This piece holds a finger's servo on the deck of a hand exoskeleton and gives the drive its hard stops. x runs from the linkage's mid-plane toward the little finger, y from the servo's axis toward the wrist, z up from the lower pivot. The deck is at z = −5.

The case is 35 × 15 × 21 mm, upright, shaft toward the linkage. Its face is at x = 12, its axis at z = 24, its top at z = 31.5. That face has a 13 mm boss and M2 threads at y = ±4, z = 0.5. The 13 mm horn fills x = 7.3 to 10.3.

A crank turns at x = 3.9 to 8.8, its hub 8 mm in radius. Its 32° wide tail, opposite the arm, reaches 12.5 mm radius at x = 5.6 to 8.8. Stop the arm at 60° and 109.5° from +y, against 300 N mm. Linkage plates reach x = 5.1.

Deck screws, M2 from below: (12.5, −12.3) and (16, 12). A lead hood screws down over the latter at z = 17.5, by a 2.2 mm tapping screw that enters 6.5 mm. Twenty a year.

Case, stops, deck screws and hood all have to line up with one shaft, so one printed piece in PA12 carries them all.

A 2.5 mm wall stands against the servo's face, bored 13.4 mm for the boss and countersunk for two M2 screws. The horn reaches 0.8 mm into this wall, so a relief 1.2 mm deep surrounds it. From the wall a pocket with 2 mm sides runs out to x = 24. The case slides in from outside with 0.2 mm play a side, and its last 9 mm stay bare for the lead. Low down, the sides are cut back to x = 16.5.

Two lugs reach from the wall to x = 5.6, which leaves 0.5 mm to the linkage. They lie between 8.6 and 12.5 mm radius, so they miss the crank's hub and catch its tail. 300 N mm there is about 28 N.

Two columns take brass inserts from below. The rear one rises to z = 17.5 and carries the hood.

CAD program (CadQuery, mm):

```python
"""Servo cradle left. Built toward +x, as the brief counts it, then mirrored: the finished piece lies at negative x, with +x toward the thumb."""

from math import cos, radians, sin
import cadquery as cq

PLATE_T = 2
GAP = 6.2
EDGE = 0.3
SIDE_X = GAP / 2 + PLATE_T
CRANK_STOPS = (60, 109.5)
CLEAR = {2: 2.2, 2.5: 2.7, 3: 3.2, 4: 4.5}
SINK = {2: 4.5, 3: 6.7}
INSERT_DEPTH = 5.5
INSERT_D = {2: 3, 2.5: 3.5, 3: 4}
PILOT = 1.7
PILOT_DEPTH = 7.5
SERVO_W = 15
SERVO_R = 3
SERVO_END = 7.5
SERVO_BOSS = 13
SERVO_SCREWS = [(-23.5, -4), (-23.5, 4)]
PLAY = 0.2
HORN_ROOM = (SERVO_BOSS + 1.2, 1.2)  # the relief round the turning horn
FOOT_Z, SERVO_X, SERVO_Z = -5, 12, 24
HUB_R = 8
STOP_R, STOP_X, TAIL_ANGLE, LUG_ANGLE = (HUB_R + 0.6, 12.5), SIDE_X + 0.5, 32, 35  # the crank's tail swings between two lugs of the cradle
FOOT_H = 8
WALL, SERVO_WALL, CAP_X, SKIRT_X, CAP_Z = 2, 2.5, 24, 16.5, 10
CRADLE_SCREWS, COLUMN = [(12.5, -12.3), (16, 12)], 6  # screwed from below
GUARD_Z = 17.5


def sector(plane, inner, outer, start, end):
    """A piece of a ring about the origin of a workplane, between two angles."""
    def at(radius, angle):
        return radius * cos(radians(angle)), radius * sin(radians(angle))

    middle = (start + end) / 2
    return (
        plane.moveTo(*at(inner, start))
        .threePointArc(at(inner, middle), at(inner, end))
        .lineTo(*at(outer, end))
        .threePointArc(at(outer, middle), at(outer, start))
        .close()
    )


def bore(at, along, diameter, depth):
    """A round tool that starts at a point and runs along a direction."""
    return cq.Workplane(obj=cq.Solid.makeCylinder(diameter / 2, depth, cq.Vector(*at), cq.Vector(*along)))


UP = (0, 0, 1)
DOWN = (0, 0, -1)
RIGHT = (1, 0, 0)

half, top, inner = SERVO_W / 2 + PLAY, SERVO_Z + SERVO_END + PLAY, SERVO_X - SERVO_WALL

cradle = (
    cq.Workplane("XY", origin=(inner, 0, FOOT_Z))
    .box(CAP_X - inner, 2 * (half + WALL), top + WALL - FOOT_Z, centered=(False, True, False))
    .edges("|X and >Z").fillet(5.5)
    .edges("|X and <Z").fillet(0.3)
    .faces("<X").edges().fillet(0.25)
)
skirt = (
    cq.Workplane("XY", origin=(SKIRT_X, 0, FOOT_Z - 5))
    .box(CAP_X + 5 - SKIRT_X, 2 * SERVO_W, CAP_Z - FOOT_Z + 5, centered=(False, True, False))
    .edges("|Y").fillet(1)
)
cradle = cradle.cut(skirt)

for (x, y), height in zip(CRADLE_SCREWS, (FOOT_H, GUARD_Z - FOOT_Z)):
    column = (
        cq.Workplane("XY", origin=(x, y, FOOT_Z))
        .rect(COLUMN, COLUMN + 0.5)
        .extrude(height)
        .edges("|Z").fillet(1)
    )
    cradle = cradle.union(column).cut(bore((x, y, FOOT_Z), UP, INSERT_D[2], INSERT_DEPTH))

# lugs that stop the crank's tail
lug_limits = cq.Workplane("XY").box(2 * inner, 2 * (half + WALL - EDGE), 2 * top)
for stop, side in zip(CRANK_STOPS, (-1, 1)):
    face = stop + 180 + side * TAIL_ANGLE / 2
    lug = sector(
        cq.Workplane("YZ", origin=(STOP_X, 0, SERVO_Z)),
        *STOP_R,
        *sorted((face, face + side * LUG_ANGLE)),
    ).extrude(inner - STOP_X)
    cradle = cradle.union(lug.intersect(lug_limits))

pocket = (
    cq.Sketch()
    .push([(0, (top + FOOT_Z - 5) / 2)])
    .rect(2 * half, top - FOOT_Z + 5)
    .reset()
    .vertices(">Y").fillet(SERVO_R)
    .reset()
    .vertices("<Y").fillet(1)
    .reset()
)
cradle = cradle.cut(cq.Workplane("YZ", origin=(SERVO_X, 0, 0)).placeSketch(pocket).extrude(CAP_X - SERVO_X))
cradle = cradle.cut(cq.Workplane("YZ", origin=(CAP_X - 0.5, 0, 0)).placeSketch(pocket).extrude(0.5, taper=-45))

cradle = cradle.cut(bore((inner, 0, SERVO_Z), RIGHT, SERVO_BOSS + 2 * PLAY, SERVO_WALL))
cradle = cradle.cut(bore((inner, 0, SERVO_Z), RIGHT, *HORN_ROOM))

# countersunk clearance holes for ISO 10642 screws
screw_face = cq.Workplane(cq.Plane(origin=(inner, 0, SERVO_Z), xDir=(0, -1, 0), normal=(-1, 0, 0)))
cradle = (
    cradle.copyWorkplane(screw_face)
    .pushPoints([(-y, along) for along, y in SERVO_SCREWS])
    .cskHole(CLEAR[2], SINK[2], 90, depth=SERVO_WALL)
)
cradle = cradle.cut(bore((*CRADLE_SCREWS[1], GUARD_Z), DOWN, PILOT, PILOT_DEPTH))

result = cradle.mirror("YZ")
```
